Behind the output gear of a small gear motor we need a piece that keeps the gear from sliding back and takes the shaft's end thrust.

With the outer face of the back plate as z = 0, a fixed brass bush offers a flat thrust face at z = 1.3. It is 4.8 mm across, with a 2.03 mm bore. The gear's lower face is at z = 3.1. Leave 0.1 mm of play at the bush. The shaft is 3 h6 from z = 1.5 upward, with two flats 2.5 mm across; below that is a 2 mm journal. The piece comes on from the journal's end and has to turn with the shaft.

A neighbouring pinion passes 2.7 mm from the shaft's axis above z = 2.8. The shaft turns at 98 rpm in grease, and the spur gear gives no axial force of its own. We use 100,000 a year.

A plain ring does this: turned from brass C360 bar, reamed and faced to length.

The length is 1.7 mm, from the gear at z = 3.1 down to z = 1.4. That leaves 0.1 mm to the bush. It also puts the ring's end 0.1 mm beyond the shaft's shoulder, so a flat brass face runs on the bush and not the steel edge.

The bore is 2.98 mm, 0.02 tight. It grips the round lands between the shaft's flats, which holds the gear up without a clip or groove.

The outside is 3.8 mm. That gives a wall of 0.41 mm and stays well inside both the bush's 4.8 mm face and the pinion beside it. Both ends of the bore have a 0.1 chamfer, so the ring can be pressed on either way round.

The model, in CadQuery:

```python
"""Short sleeve. Pressed on behind the gear, which it backs up; it bears on the back bush.

Here z = 0 is the end at the bush, 1.4 above the back plate's outer face; the gear lies above.
"""

import cadquery as cq

HEIGHT = 10
PLATE = 0.9
PRESS = 0.02  # between a brass bush, sleeve or wheel and its seat
OUTPUT_PLAY = 0.2
BREAK = 0.1
TOP_ROOM, ROOM, OUTPUT_ROOM = 0.2, 0.25, 0.3  # to the front plate, between wheels that pass each other, and to the output gear
WHEEL_W, WIDE_WHEEL_W, OUTPUT_GEAR_W = 0.7, 1.4, 2.2
SECOND_WHEEL_Z = HEIGHT - PLATE - TOP_ROOM - WHEEL_W
THIRD_WHEEL_Z = SECOND_WHEEL_Z - ROOM - WHEEL_W
WIDE_WHEEL_Z = THIRD_WHEEL_Z - ROOM - WIDE_WHEEL_W
OUTPUT_GEAR_TOP = WIDE_WHEEL_Z - OUTPUT_ROOM
OUTPUT_GEAR_Z = OUTPUT_GEAR_TOP - OUTPUT_GEAR_W
SHAFT_D = 3
FLANGE = 0.4
SLEEVE_D = 3.8
THRUST = PLATE + FLANGE + OUTPUT_PLAY / 2  # from each outer face to the end of a sleeve
SHORT_SLEEVE_L = OUTPUT_GEAR_Z - THRUST

length = SHORT_SLEEVE_L
bore = SHAFT_D - PRESS

result = (
    cq.Workplane("XY")
    .circle(SLEEVE_D / 2)
    .circle(bore / 2)
    .extrude(length)
    .faces("|Z")
    .edges(cq.selectors.RadiusNthSelector(0))
    .chamfer(BREAK)
)
```
